Staff identify a freezer drawer by a card of 66 × 30 × 0.3 mm, which they change by hand from above, without tools. The holder is welded to the drawer's flat stainless front, and 2,000 a year are needed. Measured from the front's lower edge at mid-width, it has room from 42.7 to 76.8 mm in height and 37 mm to each side, where the handle's wire ends. It may stand out 4 mm. At least 45 × 18 mm of the card must show. It is washed, wiped with ethanol, autoclaved at 121 °C and kept at −80 °C, and no edge may catch a glove.

A card that drops in from above needs a pocket open at the top, with a lip at each side and one below. I fold all three from one plate of 0.6 mm stainless 304, 70 × 33 mm when folded, which suits the cold and the autoclave and welds to the front.

The folds have an inside radius of 0.6 mm. That leaves a 1.2 mm gap for the 0.3 mm card, wide enough to rinse, and the holder is 2.4 mm thick. The pocket is 68.8 mm wide inside, so the 66 mm card drops in freely, and with 0.9 mm to spare in the gap a slightly curled one still falls to the bottom. The lips reach 9.5 mm in from the outer edges and leave a view 51 mm wide, with about 21 mm of the card's height showing.

The lips are mitred at the lower corners so that they miss each other when folded, and the side lips' upper inner corners are rounded to 4 mm for gloves. Two spot welds, 40 mm apart, lie in the open area where electrodes reach. The blank is laser-cut, folded over a flat mandrel and tumbled.

The model, in build123d:

```python
"""Label holder. A pocket for a card: three mitred lips hemmed over a plate, open at the top (+y).

The origin is the middle of the plate's back, HOLDER_Z above the lower edge of the drawer's front; +z points away from the front.
"""

from build123d import *

SPOT_D, SPOT_DEPTH = 2, 0.1  # dent that a spot weld leaves; the laser marks its place
HOLDER_T = 0.6  # also the inside radius of its hems
HOLDER_W, HOLDER_H, HOLDER_Z = 70, 33, 59.5
HOLDER_LIP, HOLDER_NOTCH, HOLDER_CORNER, HOLDER_SPOTS = 9.5, 2.5, 4, 40
PIVOT_Z = 63.5
X = Vector(1, 0, 0)
Y = Vector(0, 1, 0)

x, y, fold = HOLDER_W / 2, HOLDER_H / 2, 2 * HOLDER_T
mitre = HOLDER_LIP + HOLDER_NOTCH - fold
with BuildPart() as holder:
    with BuildSketch():
        Polygon((0, fold - y), (x - HOLDER_NOTCH, fold - y), (x - fold, HOLDER_NOTCH - y), (x - fold, y), (0, y), align=None)
    extrude(amount=HOLDER_T)
    with BuildSketch(Plane.XY.offset(2 * fold)) as lips:
        Polygon((x - fold, HOLDER_NOTCH - y), (x - fold, y), (x - HOLDER_LIP, y), (x - HOLDER_LIP, mitre - y), align=None)
        fillet(lips.vertices().group_by(Axis.Y)[-1].sort_by(Axis.X)[0], HOLDER_CORNER)
        Polygon((0, fold - y), (x - HOLDER_NOTCH, fold - y), (x - mitre, HOLDER_LIP - y), (0, HOLDER_LIP - y), align=None)
    extrude(amount=-HOLDER_T)
    side = holder.faces().group_by(Axis.X)[-1].sort_by(Axis.Z)[0]
    bottom = holder.faces().group_by(Axis.Y)[0].sort_by(Axis.Z)[0]
    revolve(side, Axis((x - fold, 0, fold), -Y), 180)
    revolve(bottom, Axis((0, fold - y, fold), -X), 180)
    mirror(about=Plane.YZ)
    with BuildSketch(Plane.XY.offset(HOLDER_T)):
        with Locations((0, PIVOT_Z - HOLDER_Z)), GridLocations(HOLDER_SPOTS, 0, 2, 1):
            Circle(SPOT_D / 2)
    extrude(amount=-SPOT_DEPTH, mode=Mode.SUBTRACT)

result = holder.part
```
